In a walking aid's control box, one carrier holds pump, valves and boards, and must lift straight out with them. Positions are (x, y) from the box's datum.

- Six M3 posts: (±52, -62), (88, -44), (9, 69), (-41, 69), (-87, 2).
- Pump, 430 g, on rubber mounts with M3 studs: (-58.9, 69.3), (-22.9, 69.3), (-66.4, 17.8), (-15.4, 17.8).
- Two valves, 85 g each, screwed at x ±35, y -89 and -77.
- Controller board holes: x 17 and 80, y -31 and 13. Its antenna, x 78 to 93, y -24 to 6, wants no metal below.
- Driver board holes: x 17 and 89, y 24 and 62.
- Room: x ±96, y -98 to 76. Air couplings overhang the lower corners as far in as (±92, -85). Posts for the lid fill the upper corners beyond x ±87, y 68. The stop button's socket and its nut come in through the upper wall at x 54 to 70, down to y 69.
- The wearer walks with it. 20 a year.

Everything sits on one level, so a flat plate does it: 2 mm aluminium 5052, laser cut, with the holes for press-in threads drilled.

The outline decides whether it lifts out. At the upper right it stops at y 67, below the lid's post and the stop button's socket. At the upper left it slants from (-70, 74.5) to (-94, 10) and passes the other post. Between them it rises to 74.5 to reach the pump's upper feet.

The posts get 3.4 mm clearance holes. The twelve holes for boards and valves are 4.2 mm, for pressed-in standoffs, and the pump's four are 4.2 mm for clinch nuts. These threads then belong to the plate, and the parts are screwed on from above before it goes into the box.

M3 press-in standoffs want 6 mm or so to the plate's edge, or the metal bulges outward and grips them less. With the driver board's holes where the brief puts them, the two at x 89 and the one at (17, 62) would get 5 mm, and at (89, 62) the lid's post leaves the plate no room to grow. So the whole board sits 1 mm lower and 1 mm nearer the middle, on holes at x 16 and 88, y 23 and 61, and all three get 6 mm. This move is asked of the driver board's designer. The board itself stays as it is, and 2 mm are left between it and the controller board.

A notch 16 mm deep and 30 high keeps metal from under the antenna. The lower corners are cut off to pass the air couplings, and six windows take out weight.

The part in build123d (millimetres):

```python
"""Mounting plate. Nothing in the box's walls overhangs it: it lifts straight out with all that it carries."""

from build123d import *

M3_CLEAR = 3.4
PLATE_T = 2
PLATE_EDGE = [(-46, -96), (46, -96), (94, -52), (94, 67), (15, 67), (15, 74.5), (-70, 74.5), (-94, 10), (-94, -52)]
PLATE_WINDOWS = [(-66, -4, 28, 60), (-78, 4, -52, 8), (27, 68, -22, 4), (27, 79, 32, 54), (16, 78, -54, -40), (-24, 24, -87, -61)]
PLATE_POSTS = [(-52, -62), (52, -62), (88, -44), (9, 69), (-41, 69), (-87, 2)]
PUMP_PORT_Y = 60.4
PUMP_FEET = [(-5.3, 1.5), (-5.3, 37.5), (46.2, -6), (46.2, 45)]
PUMP_Y = 64
PUMP_HOLES = [(y - PUMP_PORT_Y, PUMP_Y - x) for x, y in PUMP_FEET]
AIR_Y = -83
VALVE_X = 35
VALVE_SCREW = 6
STANDOFF_D = 4.2
CLINCH_D = 4.2
CONTROLLER_AT = (53, -9)
CONTROLLER_HOLES = [(x, y) for x in (-36, 27) for y in (-22, 22)]
DRIVER_AT = (52, 42)  # leaves its standoffs 6 mm to the plate's edge
DRIVER_HOLES = [(x, y) for x in (-36, 36) for y in (-19, 19)]
ANTENNA_WINDOW = (16, 30)


def valve_screws():
    return [(s * VALVE_X, AIR_Y + k * VALVE_SCREW) for s in (-1, 1) for k in (-1, 1)]


def standoffs():
    return [(x0 + x, y0 + y) for (x0, y0), holes in ((CONTROLLER_AT, CONTROLLER_HOLES), (DRIVER_AT, DRIVER_HOLES)) for x, y in holes]


with BuildPart() as plate:
    with BuildSketch() as outline:
        Polygon(*PLATE_EDGE, align=None)
        with Locations((PLATE_EDGE[2][0], CONTROLLER_AT[1])):  # keeps metal from under the antenna
            Rectangle(2 * ANTENNA_WINDOW[0], ANTENNA_WINDOW[1], mode=Mode.SUBTRACT)
        fillet(outline.vertices(), 2)
        for x0, x1, y0, y1 in PLATE_WINDOWS:
            with Locations((x0, y0)):
                RectangleRounded(x1 - x0, y1 - y0, 5, align=Align.MIN, mode=Mode.SUBTRACT)
        for d, holes in ((M3_CLEAR, PLATE_POSTS), (STANDOFF_D, standoffs() + valve_screws()), (CLINCH_D, PUMP_HOLES)):
            with Locations(holes):
                Circle(d / 2, mode=Mode.SUBTRACT)
    extrude(amount=PLATE_T)

result = plate.part
```
